- Fixed half of a joint in a hand-guided arm. It holds bearings, brake and angle sensor. 200 a year.
- Datum: joint axis; z 0 in the elbow's seam (the handle's is at z 5), plus toward the moving link.
- Link: 28.4 bore, 37 recess to z -2, four M2 on the diagonals of a 32.2 circle, dowel at radius 16.25 toward -x.
- Bearings: 26 x 5 from z -2 to 3; 22 x 6 from z -24 to -18.
- Between them, springs 22.5 across turn with the shaft. A brake washer at z -8.5 to -5, with six 1.53 radius lobes centred at radius 10.9, must not turn (1.13 N m).
- An M3 lock screw at z -15.2 to -14.1 is reached from +x.
- Sensor board, 28 across, at z -28.4: two M1.6 screws at ±100° from +x and two locating holes at ±120°, all at radius 12.6. A 21.4 magnet cup turns before it.
- Beyond z -26, the housing must stay within 8.3 of the axis toward +x, to clear the cover on the link's bend.
- The elbow's moving link: 37.5 bore from the seam to z 3.4, then a stop groove, centred on +x at mid-travel: radius 16.25, 4.6 wide, z 3.4 to 5.8; 12 N m. At the handle a loose stop ring, z 3.2 to 5.6, takes its place; 2.5 N m.

Nearly everything here is round and on one axis, so the housing is turned from 6061-T6 bar, then milled and drilled, and anodised.

The body is 28 across. The flange is 5 thick, enough to sink the M2 heads and hold a pressed dowel. At the elbow it reaches 3 past the seam and so covers the gap against dust. A 1 mm shoulder backs the rear bearing, and the 23.2 chamber leaves the springs 0.35 all round.

Six 3 mm flutes hold the brake washer's lobes, 3.06 across, in a light press. They open in 60° funnels, which guide the lobes in during assembly. A 5.5 hole at z -14.4 lets in the lock screw and its key over the whole range of adjustment.

The stop lug is part of the flange, 4.3 wide and 2.4 high. 12 N m at 16.25 is 740 N on 4.3 x 2 of contact, or 86 MPa. Two studs locate the sensor board, and the rear end is cut flat at 8 from the axis to keep clear on +x.

The part in CadQuery (millimetres):

```python
"""Short housing."""

import math
import cadquery as cq

LEAD_IN = 0.3
PITCH = {1.6: 0.35, 2: 0.4, 2.5: 0.45, 3: 0.5, 4: 0.7}
CLEAR = {1.6: 1.8, 2: 2.2, 2.5: 2.7, 3: 3.4}
SINK_M2 = 4
RIM_M2 = 0.3  # an ISO 7046 M2 head is a cone of 4.4, trimmed to 3.8: its rim, and its countersink's, is this high
PAST_THREAD = 1  # drilled beyond a blind thread
SEAT_D = 37
SEAT_DEPTH = 2
PILOT_PLAY = 0.04
FLANGE_TOP = 3
FLANGE_PCD, SCREW_PCD = 32.5, 32.2  # of the stop lug and the dowel, and of the four screws
HOUSING_D, HOUSING_END, HOUSING_ROOM_D = 28, -31.4, 22.4
SHORT = 3  # added to HOUSING_END, HOUSING_STEP_Z, REAR_BEARING_Z and KEY_HOLE_Z, which are those of a longer housing
HOUSING_STEP_X, HOUSING_STEP_Z = 8, -29  # cut back toward the outside of a bend, to clear its cover
DOWEL_PRESS_HOLE = 2.48
FRONT_D = 26
FRONT_W = 5
REAR_D = 22
REAR_W = 6
BEARING_FIT = 0.01  # off the diameters of both bearing seats: tolerance class M7
FRONT_BEARING_Z, REAR_BEARING_Z = FLANGE_TOP - FRONT_W, -27
CHAMBER_D, HOUSING_SHOULDER_D, HOUSING_SHOULDER_W = 23.2, 20, 1
FLUTES = 6
FLUTE_D = 3
FLUTE_R = 10.9
FLUTE_Z = -9
FLUTE_MOUTH_D, FLUTE_MOUTH_ANGLE = 3.9, 60  # the lobes meet these funnels 1.8 before the front bearing's press begins
FLUTE_MOUTH_DEPTH = FLUTE_MOUTH_D / 2 / math.tan(math.radians(FLUTE_MOUTH_ANGLE / 2))  # to the cone's point
KEY_HOLE_D = 5.5
KEY_HOLE_Z = -17.4
ENCODER_PCD = 25.2
ENCODER_THREAD = 3.6
ENCODER_SCREW_ANGLE = 100
STUD_D = 1.5
STUD_H = 0.8
STUD_ANGLE = 120
LUG_W = 4.3
LUG_H = 2.4
LUG_ARC = 30


def polar(radius, angle):
    return radius * math.cos(math.radians(angle)), radius * math.sin(math.radians(angle))


def four(pcd):
    """Four places on the diagonals."""
    return [polar(pcd / 2, 45 + 90 * i) for i in range(4)]


def turned(points):
    """A solid of revolution about z from (radius, z) corners."""
    return cq.Workplane("XZ").polyline(points).close().revolve(360, (0, 0, 0), (0, 1, 0))


def tapped(d, depth):
    """A blind tapped hole from z = 0 downward."""
    core = (d - PITCH[d]) / 2
    return turned([(0, 0), (0, -depth - PAST_THREAD - 0.6 * core), (core, -depth - PAST_THREAD), (core, -depth), (d / 2, -depth), (d / 2, 0)])


def countersunk_hole(d, sink, depth, rim=0):
    """A clearance hole with a 90 degree countersink that starts rim deep, from z = 0 downward."""
    r = CLEAR[d] / 2
    return turned([(0, 0), (0, -depth), (r, -depth), (r, r - sink / 2 - rim), (sink / 2, -rim), *[(sink / 2, 0)] * (rim > 0)])


def arc_slot(radius, width, arc):
    inner, outer = radius - width / 2, radius + width / 2
    return (
        cq.Workplane("XY")
        .moveTo(*polar(outer, -arc / 2))
        .threePointArc((outer, 0), polar(outer, arc / 2))
        .tangentArcPoint(polar(inner, arc / 2), relative=False)
        .threePointArc((inner, 0), polar(inner, -arc / 2))
        .tangentArcPoint(polar(outer, -arc / 2), relative=False)
        .close()
    )


def lug_outline():
    return arc_slot(FLANGE_PCD / 2, LUG_W, LUG_ARC)


def housing_outside(short):
    """From the encoder's end to the flange's face."""
    r, body, end, c = (SEAT_D - PILOT_PLAY) / 2, HOUSING_D / 2, HOUSING_END + short, LEAD_IN
    return [(body - c, end), (body, end + c), (body, -SEAT_DEPTH), (r - c, -SEAT_DEPTH), (r, c - SEAT_DEPTH), (r, FLANGE_TOP)]


def housing_front_bore(short):
    """From the flange's face inward: the front bearing's seat and the brake's chamber."""
    seat, chamber, floor = (FRONT_D - BEARING_FIT) / 2, CHAMBER_D / 2, REAR_BEARING_Z + short + REAR_W + HOUSING_SHOULDER_W
    return [(seat + LEAD_IN, FLANGE_TOP), (seat, FLANGE_TOP - LEAD_IN), (seat, FRONT_BEARING_Z), (chamber, FRONT_BEARING_Z), (chamber, floor), (HOUSING_SHOULDER_D / 2, floor)]


def housing_rear_bore(short):
    """From the encoder's end inward: the magnet's room and the rear bearing's seat."""
    room, seat, mouth = HOUSING_ROOM_D / 2, (REAR_D - BEARING_FIT) / 2, REAR_BEARING_Z + short
    return [(room, HOUSING_END + short), (room, mouth - 0.5), (seat, mouth), (seat, mouth + REAR_W), (HOUSING_SHOULDER_D / 2, mouth + REAR_W)]


ENCODER_SCREWS, ENCODER_STUDS = ([polar(ENCODER_PCD / 2, s * angle) for s in (1, -1)] for angle in (ENCODER_SCREW_ANGLE, STUD_ANGLE))
short = SHORT

body, end = turned([*housing_outside(short), *housing_front_bore(short), *housing_rear_bore(short)[::-1]]), HOUSING_END + short
lug = lug_outline().extrude(LUG_H).translate((0, 0, FLANGE_TOP))
hole, thread = countersunk_hole(2, SINK_M2, FLANGE_TOP + SEAT_DEPTH, RIM_M2), tapped(1.6, ENCODER_THREAD)

housing = body.union(lug)
for x, y in four(SCREW_PCD):
    housing = housing.cut(hole.translate((x, y, FLANGE_TOP)))

# dowel, pressed in
dowel = cq.Workplane("XY", origin=(-FLANGE_PCD / 2, 0, -SEAT_DEPTH)).circle(DOWEL_PRESS_HOLE / 2).extrude(FLANGE_TOP + SEAT_DEPTH)
housing = housing.cut(dowel)

# flutes for the friction washer's lobes
flute = cq.Workplane("XY").circle(FLUTE_D / 2).extrude(FLUTE_Z - FRONT_BEARING_Z)
funnel = turned([(0, 0), (0, -FLUTE_MOUTH_DEPTH), (FLUTE_MOUTH_D / 2, 0)])
for i in range(FLUTES):
    x, y = polar(FLUTE_R, (180 + 360 * i) / FLUTES)
    housing = housing.cut(flute.translate((x, y, FRONT_BEARING_Z))).cut(funnel.translate((x, y, FRONT_BEARING_Z)))

# lets in the lock screw, its key and the pin that holds the nut
key_hole = cq.Workplane("YZ").center(0, KEY_HOLE_Z + short).circle(KEY_HOLE_D / 2).extrude(HOUSING_D)
housing = housing.cut(key_hole)

step = cq.Workplane("XY").box(HOUSING_D, HOUSING_D, HOUSING_D, centered=(False, True, False))
housing = housing.cut(step.translate((HOUSING_STEP_X, 0, HOUSING_STEP_Z + short - HOUSING_D)))

studs = cq.Workplane("XY", origin=(0, 0, end)).pushPoints(ENCODER_STUDS).circle(STUD_D / 2).extrude(-STUD_H)
housing = housing.union(studs)

thread = thread.rotate((0, 0, 0), (1, 0, 0), 180)
for x, y in ENCODER_SCREWS:
    housing = housing.cut(thread.translate((x, y, end)))

result = housing
```
